In a microplate stacker, this cross member ties two upright side frames together under the window where a plate carrier slides out, and it holds the idler of the carrier's toothed belt. Measured from the machine's front face, its centre plane and the member's underside, the frames' inner faces lie at ±78 mm, with M3 screws coming through 7.5 and 16.5 mm back and 3 mm up; the idler's M4 axle stands 55.8 mm to the far side and must shift between 13 and 17 mm ahead of the front face to tension the belt, tightened from above only; a 4 mm stop pin for the carrier stands 9.5 mm ahead and 67 mm to the far side; and the belt's clamp passes 7.75 mm up. A stalled carrier puts 40 N in the belt, so 80 N on the idler; the place is dry and indoors, and 300 are needed a year.

Eighty newtons is little for a metal bar, so tensioning the idler from above settles the shape. I mill it from 6 mm 6061 flat stock, which leaves 1.75 mm under the passing clamp.

The bar is 22 mm deep between the frames. Only on the far side does a tongue run forward, to 23.5 mm ahead of the front face, to carry idler and stop pin. The axle slides in a 4.3 mm slot. Under the slot runs a channel 7.2 mm wide and 3.2 mm deep, which keeps a standard M4 nut, 7 mm across flats, from turning and hides it flush. So one key from above does the job. The axle clamps on the 2.8 mm of metal left over the channel. The channel is 14 mm long overall, for the sake of the nut's corners: the round ends of a 12.4 mm channel catch them on a full-size nut, and the axle then reaches only from 13.6 to 16.4 mm ahead of the front face, 0.6 mm short at either end. At 14 mm the nut clears both ends by 0.2 mm, and 1.5 mm of metal is left in front of the channel.

Each end has two M3 threads 7.5 mm deep, drilled in a jig; two screws stop the bar from rotating. The stop pin's hole is 0.02 mm under size for a press fit.

CAD program (build123d, mm):

```python
"""Sill."""

import math
from build123d import *

STOCK = 6
INNER = 78
OUTER = INNER + STOCK
SILL_Z = 120
PRONG_OUT = 68
BRACKET_T = 5.5
BLOCK_OFFSET = 112.5
BELT_T = 0.6
IDLER_X = -14.5
CLAMP_X = -15.5
CLAMP_L = 10
IDLER_SLIDE = (-2.5, 1.5)
NUT_FLATS = 7
NUT_H = 3.2
WRIST_X = -180
GRIP_OFFSET = 82
THREAD = {2.5: (0.45, 2.9), 3: (0.5, 3.4), 4: (0.7, 4.5)}
PRESS = -0.02
CAP_WALL = 1.5
UP = (0, 0, 1)
FAR = (0, 1, 0)
REAR = (1, 0, 0)
BOTH = (-1, 1)
CUT = Mode.SUBTRACT
HANGING = (Align.CENTER, Align.CENTER, Align.MAX)


def at(point, way=UP, x=None):
    """A place at a point, with its z along way."""
    return Location(Plane(point, x_dir=x or (FAR if abs(way[0]) else REAR), z_dir=way))


def spots(way, points):
    return [at(p, way) for p in points]


def deeper(places, depth):
    return [p * Pos(0, 0, -depth) for p in places]


def on(homes, places):
    """The places, carried by one home or by each of several."""
    return [h * p for h in (homes if isinstance(homes, list) else [homes]) for p in places]


def within(home, places):
    """The places as the piece that stands at home sees them."""
    return on(home.inverse(), places)


def edge_screws(side, points):
    return spots((0, side, 0), [(x, side * OUTER, z) for x, z in points])


def pulley_r(teeth):
    """Tip radius of a GT2 pulley."""
    return teeth / math.pi - 0.254


SILL = Pos(0, 0, SILL_Z)
PICK_X = WRIST_X + GRIP_OFFSET
BELT_Y = PRONG_OUT - BRACKET_T - BELT_T - pulley_r(20) - 0.03
CARRIER_STOP = Pos(PICK_X + BLOCK_OFFSET + CLAMP_X - CLAMP_L / 2 - 2 - CAP_WALL, 67, SILL_Z + STOCK)
SILL_SCREWS = {s: edge_screws(s, [(x, SILL_Z + STOCK / 2) for x in (7.5, 16.5)]) for s in BOTH}


def outline(points, mode=Mode.ADD):
    """A polygon in the open sketch; a third number rounds that corner."""
    face = Face(Wire.make_polygon([p[:2] for p in points]))
    for x, y, radius in (p for p in points if len(p) > 2):
        face = face.fillet_2d(radius, [face.vertices().sort_by_distance((x, y, 0))[0]])
    add(face if face.normal_at().Z > 0 else -face, mode=mode)


def slot(start, end, width, mode=CUT):
    SlotCenterPoint((Vector(start) + Vector(end)) / 2, end, width, mode=mode)


def drilled(places, d, depth, point=False, lead=0):
    """Holes from the places inward, with the drill's point and a lead-in if asked for."""
    with Locations(*places):
        Cylinder(d / 2, depth, align=HANGING, mode=CUT)
        if lead:
            Cone(d / 2, d / 2 + lead, lead, align=HANGING, mode=CUT)
    if point:
        with Locations(*deeper(places, depth)):
            Cone(0, d / 2, d / 2 / math.tan(math.radians(59)), align=HANGING, mode=CUT)


def tapped(places, d, depth, blind=False):
    drilled(places, d, depth)
    if blind:
        drilled(places, {2.5: 2.05, 3: 2.5, 4: 3.3}[d], depth + 3 * THREAD[d][0], point=True)


def edge_tapped(home, screws):
    """The threads for the frames' screws in both ends of a cross member."""
    tapped(deeper(within(home, screws[-1] + screws[1]), STOCK), 3, 7.5, blind=True)


front, rear = (IDLER_X + x for x in IDLER_SLIDE)
with BuildPart() as part:
    with BuildSketch():
        outline([(0, -INNER), (22, -INNER), (22, INNER), (-9, INNER, 3), (front - 6.5, BELT_Y + 6.5, 5), (front - 6.5, BELT_Y - 8, 6), (0, BELT_Y - 8, 5)])
        slot((front, BELT_Y), (rear, BELT_Y), 4.3)
    extrude(amount=STOCK)
    with BuildSketch():
        slot((front - 1.4, BELT_Y), (rear + 1.4, BELT_Y), NUT_FLATS + 0.2, Mode.ADD)  # its round ends clear the nut's corners
    extrude(amount=NUT_H, mode=CUT)
    edge_tapped(SILL, SILL_SCREWS)
    drilled(within(SILL, [CARRIER_STOP]), 4 + PRESS, STOCK, lead=0.3)

result = part.part
```
